In a servo's gear train this compound gear turns freely on a fixed 1.5 mm steel pin at up to 135 rpm and passes on 0.145 N m at stall; heights are from the servo's base. An 8-tooth acetal pinion (module 0.5, 25°, shift +0.3, teeth thickened 0.06 mm) drives it at 3.5 : 1 on 9.0 mm centres between Z 30 and 33.5, and it drives a 27-tooth acetal wheel (module 0.6, 25°, shift −0.15) on 11.1 mm centres from Z 25.7 to 30, whose 7 mm hub continues upward. Another gear supports it at Z 25.7, while a 3.2 mm pin socket hangs down over it to Z 32.3; 100,000 a year are needed, running greased.

The pinion is the most heavily loaded in the train: 0.145 N m at 3 mm radius is 48 N. I estimate about 70 MPa at its tooth roots, to be tested, so the gear is 30% glass-filled nylon. That also gives both acetal neighbours an unlike partner.

The ratios and centres give 10 teeth below and 28 above. The wheel sits uppermost, from Z 30.5, so that it passes over the 27-tooth wheel with 0.5 mm to spare. It is 14.7 mm across and 3 mm wide, and its teeth are thinned by 0.10 mm, which leaves 0.04 mm of backlash against the thickened pinion.

The pin's socket needs room, so the wheel is dished 1.4 mm deep, down to a 1.6 mm web. This leaves 0.2 mm of end play. The 1.55 mm bore is still 6.4 mm long, which keeps the gear from tilting. Moulding forms both sets of teeth in one core, so they stay concentric.

CAD program (CadQuery, mm):

```python
"""Third gear."""

import math
import cadquery as cq

INSIDE_R = 0.35
PIN_PLAY = 0.05
GEAR_GAP = 0.5
STAGES = [(0.3, 9, 51, 20, 0.4, 1), (0.3, 10, 50, 25, 0.25, 1.7), (0.5, 8, 28, 25, 0.3, 3), (0.6, 10, 27, 25, 0.15, 4.3)]
TOOTH_STOCK = [(0, -0.08), (0.01, -0.06), (0.06, -0.1), (-0.04, 0)]
ROOT_ROUNDS = (0.25, 0.5)  # their height in modules, on pinions and on wheels
FACES = [stage[-1] for stage in STAGES]
PIN_D = 1.5
GEAR_BORE, BORE_MOUTHS = PIN_D + PIN_PLAY, (2.1, 1.85)  # countersunk where the gate was, and cored at the other end
FIRST_Z = 22
SECOND_Z = FIRST_Z + FACES[0] + GEAR_GAP
THIRD_Z = OUTPUT_Z = SECOND_Z + FACES[1] + GEAR_GAP
DRUM_TOP = OUTPUT_Z + FACES[3]
THIRD_WHEEL_Z = DRUM_TOP + GEAR_GAP
GEARS_TOP = THIRD_WHEEL_Z + FACES[2]
RIM_MODULES = 2.7
WEB_T = 1.6
DISH_Z = THIRD_WHEEL_Z + WEB_T


def lean(height, angle):
    """How far a drafted wall moves in over that height."""
    return abs(height) * math.tan(math.radians(angle))


def polar(radius, angle):
    return radius * math.cos(angle), radius * math.sin(angle)


def gear_sizes(stage, wheel):
    """Module, teeth, shift, and the root and tip radii of one gear of a stage."""
    module, pinion_teeth, wheel_teeth, _, shift, _ = STAGES[stage]
    teeth, shift = (wheel_teeth, -shift) if wheel else (pinion_teeth, shift)
    return module, teeth, shift, module * (teeth / 2 + shift - 1.25), module * (teeth / 2 + shift + 1)


def gear_outline(stage, wheel, z):
    """Involute teeth. A pinion has a tooth on +X, a wheel a gap."""
    module, teeth, shift, root, tip = gear_sizes(stage, wheel)
    alpha = math.radians(STAGES[stage][3])
    base = module * teeth / 2 * math.cos(alpha)
    thickness = math.pi / 2 + 2 * shift * math.tan(alpha) + TOOTH_STOCK[stage][wheel] / module
    foot = root + ROOT_ROUNDS[wheel] * module
    start, step = foot if wheel else max(foot, base), 2 * math.pi / teeth

    def half_tooth(radius):
        roll = math.acos(min(base / radius, 1))
        return thickness / teeth + math.tan(alpha) - alpha - math.tan(roll) + roll

    def flank_point(tooth, side, radius):
        return polar(radius, (tooth + wheel / 2) * step + side * half_tooth(radius))

    flank = [(0, 0.45, 1)] if wheel else [(0, 0.1, 0.3), (0.3, 0.62, 1)]
    flank = [[start + share * (tip - start) for share in shares] for shares in flank]
    outline = cq.Workplane("XY", origin=(0, 0, z)).moveTo(*flank_point(0, -1, foot))
    for k in range(teeth):
        middle = (k + wheel / 2) * step
        if start > foot:
            outline = outline.lineTo(*flank_point(k, -1, start))
        for _, mid, outer in flank:
            outline = outline.threePointArc(flank_point(k, -1, mid), flank_point(k, -1, outer))
        outline = outline.threePointArc(polar(tip, middle), flank_point(k, 1, tip))
        for inner, mid, _ in reversed(flank):
            outline = outline.threePointArc(flank_point(k, 1, mid), flank_point(k, 1, inner))
        if start > foot:
            outline = outline.lineTo(*flank_point(k, 1, foot))
        outline = outline.threePointArc(polar(root, middle + step / 2), flank_point(k + 1, -1, foot))
    return outline.close()


def rim_radius(stage):
    """The inside of the rim under a wheel's teeth."""
    module, _, _, root, _ = gear_sizes(stage, True)
    return root - RIM_MODULES * module


def turned(points):
    """A solid of revolution about Z, from its (radius, z) profile."""
    return cq.Workplane("XZ").polyline(points).close().revolve(360, (0, 0), (0, 1))


def pin_bore(gated, far):
    """The bore of a gear that runs on a pin, from its gated face to the other, with a lead-in at each end."""
    inward = math.copysign(1, far - gated)
    bore, gated_mouth, far_mouth = GEAR_BORE / 2, BORE_MOUTHS[0] / 2, BORE_MOUTHS[1] / 2
    return turned([
        (0, gated),
        (gated_mouth, gated),
        (bore, gated + inward * (gated_mouth - bore) / math.tan(math.radians(45))),
        (bore, far - inward * (far_mouth - bore) / math.tan(math.radians(30))),
        (far_mouth, far),
        (0, far),
    ])


rim = rim_radius(2)
dish = turned([
    (0, DISH_Z),
    (rim - lean(GEARS_TOP - DISH_Z, 3), DISH_Z),
    (rim, GEARS_TOP),
    (0, GEARS_TOP),
]).faces("<Z").edges().fillet(INSIDE_R)

gear = (
    gear_outline(3, False, THIRD_Z).extrude(THIRD_WHEEL_Z - THIRD_Z)
    .union(gear_outline(2, True, THIRD_WHEEL_Z).extrude(FACES[2]))
    .cut(dish)
    .cut(pin_bore(DISH_Z, THIRD_Z))
)

result = gear
```
